Please design the arm that carries the right-hand end, as seen from behind, of the operator's desk. It reaches forward from a steel upright of 30 x 40 mm, the 40 lying front to back, which belongs to the station's welded frame. Count forward from the upright's rear face.

The upright's top is 705 mm above the floor and the desk's underside is at 745. The flange of a sheet wall rests on the arm from 2 to 77 mm. The desk's 1.5 mm steel tray rests on it from 81 to 349, with screw holes above the arm's centreline at 141 and 216. The arm must not show in front of the tray.

An operator may lean on the desk's front edge, at 411 mm, with 300 N. Assume that this arm takes all of it. Knees and hands come near its front end, while its rear end faces into the cabinet. Quantity: 40 a year, one per station.

Between upright and desk there are 40 mm of height, and the upright is 30 wide. A 30 x 40 x 2 tube standing on edge uses both. It is S235, sawn to 345 mm and welded on the upright, so its front end stays 4 mm behind the tray's edge.

The lean acts 411 - 40 = 371 mm in front of the upright. That gives 300 x 371 = 111 N m, and with a section modulus of 2,750 mm³ the stress is 40 MPa. Bending of the arm lowers the desk's edge by about 0.4 mm; the upright's own bending comes on top.

The tray is held by two 3.5 mm tapping screws in 2.8 mm pilot holes on the centreline. They bite in the top wall, where no nut could be reached.

Both ends are cut square and left open. The rear one vents the tube during welding. The arm is powder coated with the frame. After that the front end must get a push-in plug, for its bare sawn edge could cut knees and hands; a plug head up to 3 mm thick stays behind the tray's edge.

CAD program (FreeCAD, mm):

```python
"""Right desk arm. y runs forward from the upright's rear face, z up from the tube's axis, 725 above the floor."""

import FreeCAD as App
import Part
from FreeCAD import Vector

DEPTH, FRONT = 730, 1015  # from the station's rear face to its front, behind the desk and beside it
KNEE_Y = 650  # from there to the upright's rear face
Y, Z = Vector(0, 1, 0), Vector(0, 0, 1)


def slab(u, v, length, radius):
    """A rectangle with round corners, drawn out along an axis."""
    box = Part.makeBox(2 * u, length, 2 * v, Vector(-u, 0, -v))
    along = [e for e in box.Edges if abs(e.tangentAt(e.FirstParameter).dot(Y)) > 0.99]
    return box.makeFillet(radius, along)


INSET = 20  # the frame lies this far behind the panels' faces
DESK_T = 1.5

wall = 2
corner = 2 * wall
length = FRONT - INSET - KNEE_Y
u, v = 30 / 2, 40 / 2

tube = slab(u, v, length, corner).cut(slab(u - wall, v - wall, length, corner - wall))

# pilot holes for tapping screws
reach = 9.5 - DESK_T
pilots = [Part.makeCylinder(2.8 / 2, reach, Vector(0, DEPTH + 1 + y - KNEE_Y, v), -Z) for y in (60, 135)]

result = tube.cut(pilots)
Part.show(result)
```
